On each side of a spraying drone two parallel legs, 22 mm in diameter and 116 mm apart, come down from the body, leaning 20° outward. We need a brace that ties each pair and carries the payload.

Datum: midway between the legs; z up along them, y from leg to leg, x outward.
- At each leg the tank hangs from a bracket 14 mm wide inside, with M4 cross bolts at x = -21 and -31.
- A hose fitting sits on the inner side between the legs, with M3 screws at y = ±11, z = 0.

In a 3 g landing each tank bracket pulls down with 170 N. Slung cargo may instead hang from the brace between the legs, beside the hose fitting, with up to 370 N. The brace must not slide on the legs. Chemicals drip on it. 400 are needed a year.

One piece does three jobs here: tie, clamp and tank carrier. I mill it from 6061-T6, 18 mm high, with a collar round each leg and a 5 mm thick bar between them. It is then black anodised, since chemicals drip on it.

Cargo is the worst case for the bar. Because it leans 20°, 370 N splits into 348 N along its height and 127 N across it. Over the 88 mm between collars, taken as simply supported and loaded in the middle, this gives at most about 66 MPa.

Each collar is 28 mm outside with a 22.1 mm bore. It runs inward into an ear 14 mm wide, which fits the tank's bracket. A 2 mm slit divides the ear, so the two bolts that hold the bracket also close the collar on the leg. A rivet through each collar, on the side away from the other leg, fixes its height, so grip does not depend on friction alone.

The bar is threaded M3 at y = ±11 for the hose fitting, at half height. Blends of 4.5 mm lead the bar and ears into the collars.

CAD program (build123d, mm):

```python
"""Leg brace. A bar with a slit collar for each leg; the collars' ears carry the tank."""

from build123d import *

CLEAR = {3: 3.4, 4: 4.5, 5: 5.5, 6: 6.6}
RIVET_HOLE = 3.3
LEAD_IN = 0.8
LEG_Y = 58
LEG_D = 22
TUBE_PLAY = 0.1
BRACE_H = 18
BRACE_WEB = 5
BRACE_RING_D = 28
BRACE_BORE = LEG_D + TUBE_PLAY
BRACE_EAR_L, BRACE_EAR_W, BRACE_BOLTS_X, BRACE_SLIT, BRACE_BLEND = 36, 14, (-31, -21), 2, 4.5
BRANCH_SCREWS_Y = (-11, 11)


def rods(places, d, start, end, plane=Plane.XY):
    """Round bodies square to a plane, to be taken away as holes."""
    with BuildPart(mode=Mode.PRIVATE) as cutters:
        with BuildSketch(plane.offset(start)):
            with Locations(*places):
                Circle(d / 2)
        extrude(amount=end - start)
    return cutters.part


def spun(*profile):
    """A body of revolution about z from (diameter, z) corners."""
    with BuildPart(mode=Mode.PRIVATE) as body:
        with BuildSketch(Plane.XZ):
            with BuildLine():
                Polyline(*[(d / 2, z) for d, z in profile], close=True)
            make_face()
        revolve(axis=Axis.Z)
    return body.part


def lead_in(d, mouth, way):
    """The chamfer of a bore along z that opens upward (1) or downward (-1)."""
    return spun((0, mouth), (d + 2 * LEAD_IN, mouth), (d, mouth - way * LEAD_IN), (0, mouth - way * LEAD_IN))


def brace_outline():
    with BuildSketch(mode=Mode.PRIVATE) as outline:
        Rectangle(BRACE_WEB, 2 * LEG_Y)
        with Locations((0, -LEG_Y), (0, LEG_Y)):
            Circle(BRACE_RING_D / 2)
            Rectangle(BRACE_EAR_L, BRACE_EAR_W, align=(Align.MAX, Align.CENTER))
        fillet(outline.vertices().filter_by(lambda v: -BRACE_RING_D / 2 < v.X < BRACE_WEB), BRACE_BLEND)
        fillet(outline.vertices().group_by(Axis.X)[0], 2)
    return outline.sketch.face()


legs = [(0, -LEG_Y), (0, LEG_Y)]
with BuildPart() as brace:
    with BuildSketch():
        add(brace_outline())
        with Locations(*legs):
            Circle(BRACE_BORE / 2, mode=Mode.SUBTRACT)
            Rectangle(BRACE_EAR_L, BRACE_SLIT, align=(Align.MAX, Align.CENTER), mode=Mode.SUBTRACT)
    extrude(amount=BRACE_H / 2, both=True)
    with Locations(*legs):
        add(lead_in(BRACE_BORE, -BRACE_H / 2, -1), mode=Mode.SUBTRACT)
    for side in (1, -1):
        add(rods([(0, 0)], RIVET_HOLE, side * LEG_Y, 2 * side * LEG_Y, Plane.XZ), mode=Mode.SUBTRACT)
    add(rods([(x, 0) for x in BRACE_BOLTS_X], CLEAR[4], -2 * LEG_Y, 2 * LEG_Y, Plane.XZ), mode=Mode.SUBTRACT)
    add(rods([(y, 0) for y in BRANCH_SCREWS_Y], 3, -BRACE_WEB, BRACE_WEB, Plane.YZ), mode=Mode.SUBTRACT)

result = brace.part
```
